A 25 mm shaft enters a bearing guard through a 31 mm hole in 0.5 mm stainless sheet, and this seal closes the gap against dust and hose water. The shaft turns at up to 1,500 rpm and may run 0.8 mm off the hole's centre, because the bearing behind it can tilt. The bearing's inner ring turns 2.4 mm behind the middle of the sheet at its nearest. The seal must go into the hole by hand and stay there when the guard is slid along the shaft. Temperatures are -15 to 80 °C, and 50,000 seals are needed a year.

The lips must follow a shaft 0.8 mm off centre, so they are slender and long: 0.8 mm thick at the root and 0.3 mm at the tip. Free, they are 23.2 mm across, 0.9 mm tight per side, which leaves 0.1 mm on the far side at the hole. The tilted shaft strays 0.05 mm more at the outer lip and leaves it only 0.05 mm, so 23.2 mm is to be the drawing's upper limit. Silicone stays soft at -15 °C. There are two lips, with a vee between them for grease, because silicone wears quickly when it runs dry.

A groove 0.35 mm wide pinches the 0.5 mm sheet on both faces. Its floor, 31.2 mm across, presses on the edge of the hole. The flanges reach 38.5 mm, which keeps the seal from pulling through. The seal is 2.9 mm thick when free, about 1 mm short of the turning ring. On the shaft the inner lip bends toward that ring, so its clearance is to be tested.

It is compression moulded, with a split middle plate forming the groove.

The part in FreeCAD (millimetres):

```python
"""Cover seal. Two flanges grip the cover's sheet, and two lips run on the shaft, with grease in the vee between them."""

import FreeCAD as App
import Part
from FreeCAD import Vector

BORE = 25
LIP_LAND = 0.3
COVER_T = 0.5
COVER_HOLE = 31
RING_D, RING_FLANGE, RING_EDGE_R = 38.5, 1.2, 0.5
RING_STEP_D, RING_HUB_D, RING_STEP = 31.5, 29, 0.65
RING_GROOVE_D, RING_GROOVE_W = COVER_HOLE + 0.2, 0.35  # the sheet is gripped at its edge and on both faces
RING_LIP_GRIP = 0.9  # the slender lips stay on a shaft that tilts 2 degrees

face, step, lip = COVER_T / 2 + RING_FLANGE, RING_STEP_D / 2, BORE / 2 - RING_LIP_GRIP
hub, web = RING_HUB_D / 2, face - RING_STEP

# upper half of the section, from the groove round to the lip
upper = [(RING_GROOVE_D / 2, RING_GROOVE_W / 2), (RING_D / 2, RING_GROOVE_W / 2), (RING_D / 2, face),
         (step, face), (step - RING_STEP, web), (hub, web), (lip, face), (lip, face - LIP_LAND)]
lower = [(x, -z) for x, z in reversed(upper)]
points = [Vector(x, 0, z) for x, z in upper + [(hub, 0)] + lower]
profile = Part.Face(Part.makePolygon(points + points[:1]))
seal = profile.revolve(Vector(0, 0, 0), Vector(0, 0, 1), 360)

# outer edges of the two flanges
rims = [e for e in seal.Edges
        if isinstance(e.Curve, Part.Circle)
        and abs(e.Curve.Radius - RING_D / 2) < 1e-5
        and abs(abs(e.Curve.Center.z) - face) < 1e-5]
seal = seal.makeFillet(RING_EDGE_R, rims)

result = seal
Part.show(result)
```
